The socket of a 16 A, 230 V car charger needs a female contact for each of line, neutral and earth. It grips the plug's pin in front and takes a wire behind. Levels are from the shoulder in the casing that the contact is pushed against.
- Pin: 6 mm, entering from the front.
- Ahead of the shoulder: a bore of at least 8.3 mm, ending at least 23.5 mm away at a wall with a hole for the pin.
- Behind the shoulder: a bore that widens from 10.1 mm at the shoulder to 10.3 mm at its rear end, 8 to 10 mm away, to be sealed against rain from the front with a 1.5 mm O-ring cord.
- A carrier bears on the contact 5 mm behind the shoulder. From there back to 23 mm it leaves a hole of 7.2 mm, with a side slot 3.6 mm wide at the end for a clamping screw.
- Wire: 2.5 mm² in an 8 mm ferrule, fitted with a screwdriver.
- Up to 20 N of plugging force per contact, every day for years, in damp air.
- Three per charger: 60,000 a year.

Everything on this contact is round except two slits and a screw hole, so it is turned from bar, 46 mm long. Phosphor bronze is springy enough for the grip and still conducts well; silver plating keeps the contact resistance low in damp air.

Two crossed slits, 20 mm deep, make four fingers. Their mouth is reamed to 5.8 mm over 4 mm, so a 6 mm pin spreads each by about 0.1 mm. Behind that the bore is 6.2 mm and clears the pin. The spread fingers touch the pin at the inner edge of the reamed band, 16 mm from their roots. The stress at the roots is about 3 × 110,000 × 0.1 × 0.9 / 16² = 116 MPa, well within what the bronze springs back from.

The fingers' walls are 0.9 mm thick. Together they have about 18 mm² of metal, seven times the wire's section.

The 10 mm collar sits between shoulder and carrier and takes the plugging force. Its groove, 1.15 mm deep, squeezes the O-ring by 17 to 19%. At the back, an M3 set screw clamps the ferrule in a 3.2 mm hole.

The part in CadQuery (millimetres):

```python
"""Power sleeve."""

from math import radians, tan
import cadquery as cq

POWER = dict(pin=6, tube=13.8, length=23, deep=22, slit=20, outside=8, collar=10, barrel=7, wire=3.2, screw=3)
SLEEVE_BAND = 4
COLLAR_T = 5
BARREL_L = 18
FERRULE_L = 8
BARREL_END = -COLLAR_T - BARREL_L  # a pillar terminal, which ends flush with the carrier's hole
CLAMP_SCREW = cq.Plane(origin=(0, 0, BARREL_END + FERRULE_L / 2), xDir=(0, 1, 0), normal=(1, 0, 0))
GROOVE_W = 2
GROOVE_DEEP = 1.15
GRIP, RELIEF, REAMED, SLIT = 0.2, 0.2, 0.2, 0.6  # the fingers' bore is under the pin, the bore behind over it


def about(size, middle=0):
    return middle - size / 2, middle + size / 2


def ring(outside, inside, zs):
    return cq.Workplane("XY").workplane(offset=zs[0]).circle(outside / 2).circle(inside / 2).extrude(zs[1] - zs[0])


def sleeve(pin, tube, length, deep, slit, outside, collar, barrel, wire, screw):
    """Four fingers grip the pin at their reamed mouth; a set screw clamps the wire's ferrule in the barrel."""
    mouth, bore, end, point = (pin - GRIP) / 2, (pin + RELIEF) / 2, BARREL_END, tan(radians(31))
    floor, drill = length - deep, mouth - REAMED / 2
    contact = (
        cq.Workplane("XZ")
        .polyline([
            (0, end + FERRULE_L + point * wire / 2), (wire / 2, end + FERRULE_L), (wire / 2, end), (barrel / 2, end), (barrel / 2, -COLLAR_T),
            (collar / 2, -COLLAR_T), (collar / 2, 0), (outside / 2, 0), (outside / 2, length), (mouth + 0.4, length), (mouth, length - 0.4),
            (mouth, length - SLEEVE_BAND), (bore, length - SLEEVE_BAND), (bore, floor + 1), (drill, floor + 1), (drill, floor), (0, floor - point * drill),
        ])
        .close()
        .revolve(360, (0, 0, 0), (0, 1, 0))
    )
    contact = contact.cut(ring(tube, collar - 2 * GROOVE_DEEP, about(GROOVE_W, -COLLAR_T / 2)))
    contact = contact.cut(cq.Workplane(CLAMP_SCREW).circle(screw / 2).extrude(barrel))
    slits = cq.Workplane("XY", origin=(0, 0, length - slit))
    return (
        contact
        .cut(slits.box(SLIT, collar, slit, centered=(True, True, False)))
        .cut(slits.box(collar, SLIT, slit, centered=(True, True, False)))
    )


result = sleeve(**POWER)
```
